When a sweeping robot's blower stops, dust and leaves must not fall back out of the bin's inlet. A flap inside the bin closes it, and the air stream alone has to open it.

- Inlet: 76 wide and 64 high, corners of 6, in a nearly upright plastic wall.
- Fixing line: 14 above the inlet's top edge, with three M3 screws at the middle and 30 either side, under a clamping strip 10 high.
- The bin's rim leaves 8 above that line. A filter flange begins 61 to one side of the inlet's middle.
- Air: 72 litres a second.
- Wet litter, grit and frost down to -10 °C; thousands of openings.

Yearly need: 1,000.

Air enters at 0.072 / 0.00486 = 14.8 m/s, which pushes on the inlet's area with about 0.6 N. A sheet of rubber 1 mm thick weighs about 0.1 N here, so the stream lifts it easily, and its own weight brings it back.

The rubber is its own hinge. It bends below the clamping strip, and there is no pin for grit to jam. EPDM stays supple in frost and does not mind water.

The flap is 92 wide, so it laps the inlet by 8 on each side, and it hangs 86 below the screws, which gives 8 at the bottom too. It stays 15 clear of the filter's flange. Above the screws 6 remain, inside the 8 available.

Outline and three 3.4 holes are cut from sheet in one stroke of a steel-rule die.

The model, in CadQuery:

```python
"""Bin flap. Hangs over the inlet, and shuts it when the blower stops."""

import cadquery as cq

CLEAR = {3: 3.4, 4: 4.5, 5: 5.5, 6: 6.6, 8: 9}  # clearance holes by screw size
PORT_W, PORT_H, PORT_Z = 76, 64, 337
FLAP_SCREWS = [(y, PORT_Z + PORT_H + 14) for y in (-30, 0, 30)]

bottom, top = PORT_Z - 8 - FLAP_SCREWS[0][1], 6

flap = (
    cq.Workplane("XY")
    .center(0, (bottom + top) / 2)
    .rect(PORT_W + 2 * 8, top - bottom)
    .extrude(1)
    .edges("|Z")
    .fillet(3)
    .faces(">Z")
    .workplane(origin=(0, 0, 1))
    .pushPoints([(y, 0) for y, _ in FLAP_SCREWS])
    .hole(CLEAR[3])
)

result = flap
```
